The operator closes a collet with this handle several hundred times a shift, often with wet hands. It screws into the end of a cast neck, which is the datum: a flat face, 17 mm in diameter, with an M10 thread 22 mm deep.

For enough leverage the handle must reach at least 110 mm from that face. The outer 80 mm is the grip. It has to be smooth and no thicker than 20 mm, because in one position of the machine the fingers pass between it and the table.

Up to 150 N acts sideways at the very end, in both directions. The joint must not work loose. Coolant, chips and sweat; 1,500 a year.

The joint decides the design. At 120 mm long, 150 N gives 18 N·m at the neck's face. Taken by the stud alone, that is nearly 390 MPa at its 7.8 mm relief, reversed at every stroke. So a 17 mm hexagon forms a shoulder that is screwed hard against the neck. About 6.3 kN of preload keeps the faces shut, and that puts only 130 MPa into the relief.

I turn it from 17 mm hexagon bar in 42CrMo4, so the spanner flats come with the stock. The stud is 19 mm long and stays off the bottom of the thread. The relief's corners are rounded 0.8 mm against fatigue.

Behind the hexagon the handle is 14 mm thick and swells to 16.8 mm toward the end, which keeps a wet hand from slipping off. At the thin end bending is about 62 MPa. It is polished and chromed against coolant and sweat.

The model, in OpenSCAD:

```openscad
// Handle. Its hexagon is screwed hard against the yoke's neck, so that the shoulder takes the bending.

$fn = 96;

HANDLE_D = [14, 16.8];
HANDLE_L = 120;
HANDLE_HEX = [17, 6];
HANDLE_THREAD = [10, 1.5];
STUD_L = 19;
STUD_RELIEF = [7.8, 4, 0.8];

d = HANDLE_THREAD[0];
neck = STUD_RELIEF[0];
relief = STUD_RELIEF[1];
corner = STUD_RELIEF[2];
flats = HANDLE_HEX[0];
collar = HANDLE_HEX[1];
stud_chamfer = 1;
collar_chamfer = 1;
end_chamfer = 2.5;
eps = 0.01;

// The points of an arc about (u, v), from angle a to angle b.
function arc(u, v, radius, a, b, steps = 24) =
    [for (i = [0:steps]) let (t = a + (b - a) * i / steps) [u + radius * cos(t), v + radius * sin(t)]];

// The half section of the round piece, as (radius, z).
module half_section() {
    polygon(concat(
        [
            [0, -STUD_L],
            [d / 2 - stud_chamfer, -STUD_L],
            [d / 2, -STUD_L + stud_chamfer],
            [d / 2, -relief]
        ],
        arc(neck / 2 + corner, -relief + corner, corner, 270, 180),
        arc(neck / 2 + corner, -corner, corner, 180, 90),
        [
            [(flats + 3) / 2 - collar_chamfer, 0],
            [(flats + 3) / 2, collar_chamfer],
            [(flats + 3) / 2, collar - 1],
            [HANDLE_D[0] / 2, collar + 2],
            [HANDLE_D[1] / 2, HANDLE_L - 20],
            [HANDLE_D[1] / 2, HANDLE_L - end_chamfer],
            [HANDLE_D[1] / 2 - end_chamfer, HANDLE_L],
            [0, HANDLE_L]
        ]
    ));
}

module handle() {
    intersection() {
        rotate_extrude()
            half_section();
        cylinder(h = 2 * (HANDLE_L + eps), r = flats / 2 / cos(30), center = true, $fn = 6);
    }
}

handle();
```
